Each coil side in a 200 V servo motor needs insulation from the stator iron and from the other coil in its slot, which in every second slot belongs to another phase. There are 12 teeth with a coil on each, so 24 liners a motor and 480,000 a year.

From the stator's axis and the tooth's centreline: the tooth is 11.5 wide, its shoe begins at 43.3 and slopes 28° toward the bore, and the yoke begins at 52.5. The slot's middle lies at 15° to the tooth. The stack is 37 long. At each end a plastic cap, with a saddle 3.5 high across the tooth, takes over. The stack is opened for winding, so the slot is accessible from the side until the coil is on. The insulation is class F, and the coil needs all the room it can get.

Film takes the least room from the copper: 0.25 mm, against a millimetre or so for a moulded wall. Plain PET isn't good for class F, so the film is faced with aramid paper. It is cut on a steel-rule die and folded hot.

One film goes right round the coil side: along the shoe, the tooth and the yoke, then back down the slot's middle as a flap. The flap stays open for winding and afterwards closes over a 4 mm lip, so there is no straight way through the joint. With a liner on each coil side, two films part neighbouring phases.

The liner is 42.4 long. It stands 2.7 past each end of the stack for creepage, beside the 3.5 mm saddle. The bends have an inside radius of 0.3, and 0.03 is left to the iron.

The model, in build123d:

```python
"""Slot liner. One film from end to end of the slot; its flap parts the coil from the next one. z = 0 lies in the middle of the stack."""

import math
from build123d import *

STATOR_BORE = 82
LAMINATION_T, LAMINATIONS, SLOTS = 0.5, 74, 12
STACK_L = LAMINATION_T * LAMINATIONS  # stacked to a gauge within one sheet
TOOTH_W, TOOTH_ROOT, YOKE_AT = 11.5, 43.3, 52.5
SLOT_MOUTH, TIP_T = 2, 1.2
LINER_T, LINER_BEND, LINER_GAP = 0.25, 0.3, 0.03
LINER_OVER, LINER_LIP = 2.7, 4  # creepage to the iron: past each end of the stack, and through the lap


def polar(radius, angle):
    return radius * math.cos(math.radians(angle)), radius * math.sin(math.radians(angle))


def turned(points, angle):
    c, s = math.cos(math.radians(angle)), math.sin(math.radians(angle))
    return [(p[0] * c - p[1] * s, p[0] * s + p[1] * c, *p[2:]) for p in points]


def slot_corners():
    """The slot on the +x side of the upright tooth, with its mouth run out into the bore."""
    half = 180 / SLOTS
    tip = [(-SLOT_MOUTH / 2, STATOR_BORE / 2 - 1), (-SLOT_MOUTH / 2, STATOR_BORE / 2 + TIP_T)]
    flank = tip + turned([(TOOTH_W / 2, TOOTH_ROOT), (TOOTH_W / 2, YOKE_AT)], half)
    both = flank + [(0, YOKE_AT / math.cos(math.radians(half)))] + [(-x, y) for x, y in reversed(flank)]
    return turned(both, -half)[::-1]


SHOE_TIP = slot_corners()[-2]
SHOE_ANGLE = math.degrees(math.atan2(SHOE_TIP[1] - TOOTH_ROOT, SHOE_TIP[0] - TOOTH_W / 2))  # the back of the tooth's shoe
LINER_L = STACK_L + 2 * LINER_OVER


def beside(point, angle, off):
    """The line at an angle that passes so far to the left of a point."""
    return Axis(Vector(point) + Vector(polar(off, angle + 90)), (*polar(1, angle), 0))


def liner_corners():
    """The middle of the film, clockwise round one coil side: lip, shoe, tooth, yoke, and the flap that laps the lip."""
    off, middle = LINER_GAP + LINER_T / 2, 90 - 180 / SLOTS
    root = (TOOTH_W / 2, TOOTH_ROOT)
    legs = [beside((0, 0), middle, off + LINER_T + LINER_GAP), beside(root, SHOE_ANGLE, off), beside(root, -90, off), beside((0, YOKE_AT), 180, off), beside((0, 0), middle, off)]
    bends = [a.intersect(b) for a, b in zip(legs, legs[1:])]
    ends = [bends[0] + legs[0].direction * LINER_LIP, legs[1].intersect(legs[4]) + legs[4].direction * 0.6]
    return [(p.X, p.Y) for p in (ends[0], *bends, ends[1])]


with BuildPart() as liner:
    with BuildSketch():
        with BuildLine():
            FilletPolyline(*liner_corners(), radius=LINER_BEND + LINER_T / 2)
        trace(line_width=LINER_T)
    extrude(amount=LINER_L / 2, both=True)

result = liner.part
```
